At the front of a sewer crawler, a hoop of stainless 316 bar protects the camera. This part joins the hoop's left end to the body.

Take the body's front face, its left side face and the floor as datums. The side face has three M4 threads, 11.5 mm deep, 6 mm behind the front and 45, 66 and 87 mm up. The hoop's end is a straight bar 10 mm high and 6 mm wide. It runs from 25 mm ahead of the body back to its front face, 42 to 52 mm up, with its inner face 6 mm out from the body's side. The front tyre turns 15 mm out from that side. A cover on the body's side begins 19 mm behind the front.

The hoop's tip, 197 mm ahead of the body, may be pushed up, back or to the left with 150 N, and this side takes half. The place is wet with sewage. 200 are needed each year.

The hoop is 316 and the part lives in sewage, so 316 is the choice here too: it welds to the hoop and needs no coating. It is a flat plate 6 mm thick, which fills the gap between body and hoop, milled to outline.

An upright 12 mm wide and 57 mm tall spreads the three screws over 42 mm. They are countersunk, so nothing stands out towards the tyre. An arm reaches 25 mm forward behind the hoop's bar, and the lap is welded all round. The lowest countersink begins only 1.5 mm behind the bar's end, where an ordinary bead runs into the screw's seat, so it is recut to its 9 mm mouth after welding. A 90° countersink of 10.4 mm, piloted in the screw's hole, passes the bar's end by 0.8 mm. It leaves the bead 1.5 mm wide on the plate there, so the lap stays closed.

The push up bends the arm most where it meets the upright: 75 N × 197 mm = 14.8 N m. There the arm flares from 10 to 18 mm high, which gives a 324 mm³ section and about 46 MPa. A push to the left bends it across its 6 mm, where the section is only 108 mm³: the same 14.8 N m, which the hoop's other end eases, gives at most 137 MPa, and 316 yields at about 205 MPa. A push back has a lever of only 41 mm, from the tip to the middle of the plate. Rounded corners keep the stress from peaking at the joint.

The upright ends 7 mm short of the side cover, which can then come off with the post in place.

CAD program (build123d, mm):

```python
"""Left guard post.

The origin lies on the floor, 161 mm behind the body's front face and 38 mm inward from its left side face.
x runs to the rear, z runs up, and the left side is -y.
"""

import math
from build123d import *

CLEAR = {2: 2.4, 2.5: 2.9, 3: 3.4, 4: 4.5}
SINK = 2.24  # head of an ISO 10642 screw, in diameters
NOSE = -161
BODY_HALF = 38
GUARD_Z = 42
GUARD_T = 10
GUARD_ROOT = -186
POST_T, POST_W, POST_Z, POST_NECK, GUSSET_X = 6, 12, (36, 93), 54, -180
POST_SCREWS = [(NOSE + POST_W / 2, z) for z in (45, 66, 87)]


def blend(a, b, radius):
    return a, b, fillet, radius


def outline(corners):
    """A flat shape through corners that are sharp, bevelled or blended."""
    with BuildSketch() as flat:
        Polygon(*[corner[:2] for corner in corners], align=None)
        for a, b, finish, size in (corner for corner in corners if len(corner) > 2):
            finish(flat.vertices().sort_by_distance((a, b, 0))[0], size)
    return flat.sketch


def level(axis, at):
    """The plane across an axis, whose own two coordinates are the piece's other two, in order."""
    return {"X": Plane.YZ.offset(at), "Y": Plane.XZ.offset(-at), "Z": Plane.XY.offset(at)}[axis]


def raise_(axis, start, end, shape, mode=Mode.ADD):
    extrude(level(axis, start) * shape, abs(end - start), dir=[(end - start) * (axis == name) for name in "XYZ"], mode=mode)


def sink(axis, start, end, shape):
    raise_(axis, start, end, shape, Mode.SUBTRACT)


def discs(d, spots=((0, 0),)):
    with BuildSketch() as flat:
        with Locations(*spots):
            Circle(d / 2)
    return flat.sketch


def holes(axis, start, end, d, spots=((0, 0),)):
    sink(axis, start, end, discs(d, spots))


def cones(axis, start, end, mouth, d, spots=((0, 0),)):
    """Countersinks and lead-ins, from mouth at start to d at end."""
    way = [(end - start) * (axis == name) for name in "XYZ"]
    with Locations(*[Plane(level(axis, start).from_local_coords(spot), z_dir=way) for spot in spots]):
        Cone(mouth / 2, d / 2, abs(end - start), align=(Align.CENTER, Align.CENTER, Align.MIN), mode=Mode.SUBTRACT)


def countersunk(axis, start, end, size, spots):
    holes(axis, start, end, CLEAR[size], spots)
    cones(axis, start, start + math.copysign((SINK * size - CLEAR[size]) / 2, end - start), SINK * size, CLEAR[size], spots)


def post_outline():
    """The arm flares above and below toward the upright."""
    back, top = NOSE + POST_W, GUARD_Z + GUARD_T
    return outline([(GUARD_ROOT, GUARD_Z), blend(GUSSET_X, GUARD_Z, 10), blend(NOSE, POST_Z[0], 10), blend(back, POST_Z[0], 4), blend(back, POST_Z[1], 5), blend(NOSE, POST_Z[1], 5),
                    blend(NOSE, POST_NECK, 5), blend(GUSSET_X, top, 10), (GUARD_ROOT, top)])


s = -1

with BuildPart() as post:
    raise_("Y", s * BODY_HALF, s * (BODY_HALF + POST_T), post_outline())
    countersunk("Y", s * (BODY_HALF + POST_T), s * BODY_HALF, 4, POST_SCREWS)  # the lowest is recut after welding, to clear the bead

result = post.part
```
